- Shaft on which the latch cam of a freezer door turns through 60° each time the door is opened or shut.
- Datum: the outer face of the latch plate. The plate is S355 steel, 6 mm thick, with a 16 mm reamed bore, and the shaft must be fixed in it for good.
- Behind the plate is a pocket 34 mm across and 3 mm deep.
- In front, the cam runs on two flanged plastic bushes with a bore of 16.05 mm. Over both flanges it measures 27 mm, and it must come off for service.
- A cover's inner wall lies 33.5 mm in front of the plate.
- Load: the door's seals push with about 1,080 N (estimated). The cam takes this 18° aslant, so the shaft sees 1,080/cos 18° ≈ 1,140 N, 5 mm from the plate. The hand adds up to 100 N, 11 mm from it.
- Room temperature, some condensation. 1,500 a year.

A round, stepped shaft is turned from bar. It is made of S355, the same weldable steel as the plate, because it is welded in; zinc plating follows, to protect both.

The 24 mm head, 2 mm thick, sits behind the plate. It takes the weld on the side away from the bushes, and the 3 mm pocket hides it with room for the bead. The head also stops the shaft from being pulled out through the plate.

The shaft measures 15.96 mm, a close fit in the plate and 0.09 mm free in the bushes. Bending at the plate is (1,140 × 5 + 100 × 11) ÷ (π × 15.96³/32) ≈ 17 MPa, so it stays stiff and keeps the cam square.

A groove 12 mm in diameter takes a clip that can be pulled off for service. Its inner flank is 27.2 mm from the plate, which gives the cam 0.2 mm of end play. The shaft ends 31.2 mm out, 2.3 mm short of the cover.

The part in build123d (millimetres):

```python
"""Pivot. z = 0 is the shaft's free end; the latch plate's outer face lies at z = -31.2, and the head behind the plate, toward -z."""

from build123d import *

CAM_T = 25
PIVOT_D = 16
PLATE_T = 6
CUT = Mode.SUBTRACT


def rod(d, z0, z1, places=((0, 0),), mode=Mode.ADD):
    with Locations(*places), Locations((0, 0, (z0 + z1) / 2)):
        Cylinder(d / 2, abs(z1 - z0), mode=mode)


def tube(d, bore, length):
    with BuildPart() as part:
        rod(d, 0, length)
        rod(bore, 0, length, mode=CUT)
    return part.part


JOURNAL = CAM_T + 2.2
CLIP_GROOVE = (12, 1.35, 4)
PIVOT_STEPS = [(PIVOT_D - 0.04, CLIP_GROOVE[2] + JOURNAL + PLATE_T), (24, 2)]
steps = PIVOT_STEPS
groove = CLIP_GROOVE

with BuildPart() as pin:
    z = 0
    for d, length in steps:
        rod(d, z, z - length)
        z -= length
    chamfer(pin.edges().group_by(Axis.Z)[-1], 0.5)
    add(Pos(0, 0, -groove[2]) * tube(steps[0][0] + 1, *groove[:2]), mode=CUT)

result = pin.part
```
